- Four of these rings, end to end, make the iron core of a six-pole servo rotor, 50 mm long in all.
- Datum: the shaft's axis.
- Shaft: 24.03 mm seat, with one key 5 × 5 running through all four rings and standing 2 mm proud.
- Magnets: six a ring, glued on at 60° pitch. Each is an arc of 52° with inner radius 21.2 mm, 3 mm thick and 12.2 mm long.
- The glue needs 0.05 mm.
- The stator has nine slots, so the torque ripples 18 times a turn. The four rings must be stepped in angle to spread one ripple.
- Peak torque 10 N m over the four rings, at 4,500 rpm.
- 20,000 rings a year, preferably all alike.

One ripple is 360/18 = 20°, so each ring must sit 5° on from the last. With only one keyway a ring, that would take more than one kind of ring. Instead each ring has four keyways, at 0°, 125°, 190° and 315°. Less whole poles of 60°, these are steps of 0°, 5°, 10° and 15°. The assembler puts the key in a different one each time. The keyways at 190° and 315° lie an odd number of poles round, three and five, which turns north to where south should be. The two rings that take the key there must therefore have their magnets glued on with north and south swapped, or their torque would cancel that of the other two. The bare rings stay all alike.

Keyways and ribs would be slow to cut but cost nothing extra in a press die. The ring is therefore pressed from iron powder and sintered, with the same section all through its 12.5 mm. Only the bore is reamed, to 24, for the press fit.

The outside is 42.3, which leaves the glue its 0.05. Six ribs, 2.8 wide and 0.8 high, stand in the gaps between magnets and set their pitch, with about 0.08 of play a side.

CAD program (FreeCAD, mm):

```python
"""Rotor core. One of four rings of sintered iron. Its ribs set the magnets' pitch, and each ring takes the key in another keyway, which sets the skew."""

import math
import FreeCAD as App
import Part
from FreeCAD import Vector

STACK_FRONT, SHEET_T, SHEETS = 52, 0.5, 100
STACK_L = SHEETS * SHEET_T
STATOR_BORE = 50
SLOTS = 9
AIR_GAP, BAND_T, MAGNET_T, GLUE_LINE = 0.5, 0.3, 3, 0.05
POLES = 6
MAGNET_RINGS = 4
CORE_L, SKEW_STEP = STACK_L / MAGNET_RINGS, 360 / math.lcm(SLOTS, POLES) / MAGNET_RINGS
MAGNET_R = STATOR_BORE / 2 - AIR_GAP - BAND_T - MAGNET_T
ROTOR_D = 2 * (MAGNET_R - GLUE_LINE)
ROTOR_BORE = 24
CORE_RIB_W, CORE_RIB_H = 2.8, 0.8           # a magnet has 0.08 of play to each rib
CORE_KEYWAYS = [pole * 360 / POLES + ring * SKEW_STEP for ring, pole in enumerate((0, 2, 3, 5))]
CORE_KEY = (5, STACK_L, STACK_FRONT + STACK_L / 2, ROTOR_BORE, 3)
KEY_PLAY = 0.04
KEY_HEADROOM = 0.3


def rounded_bar(start, reach, width, r):
    """A bar along x, as long as the core, with its two outer upright edges rounded."""
    bar = Part.makeBox(reach - start, width, CORE_L, Vector(start, -width / 2, 0))
    middle = (start + reach) / 2
    edges = [e for e in bar.Edges if e.BoundBox.ZLength > CORE_L / 2 and e.CenterOfMass.x > middle]
    return bar.makeFillet(r, edges)


def hub_keyway(width, length, middle, d, depth):
    """The keyway of a hub for this key, along x from the axis."""
    reach = d / 2 - depth + width + KEY_HEADROOM
    return rounded_bar(0, reach, width + KEY_PLAY, KEY_HEADROOM)


def core_outline():
    rib = rounded_bar(ROTOR_D / 2 - CORE_RIB_H, ROTOR_D / 2 + CORE_RIB_H, CORE_RIB_W, 0.3)
    ribs = [rib.rotated(Vector(0, 0, 0), Vector(0, 0, 1), (i + 0.5) * 360 / POLES) for i in range(POLES)]
    return Part.makeCylinder(ROTOR_D / 2, CORE_L).multiFuse(ribs).removeSplitter()


def core_opening(bore):
    keyway = hub_keyway(*CORE_KEY)
    keyways = [keyway.rotated(Vector(0, 0, 0), Vector(0, 0, 1), angle) for angle in CORE_KEYWAYS]
    return Part.makeCylinder(bore / 2, CORE_L).multiFuse(keyways).removeSplitter()


result = core_outline().cut(core_opening(ROTOR_BORE)).removeSplitter()
Part.show(result)
```
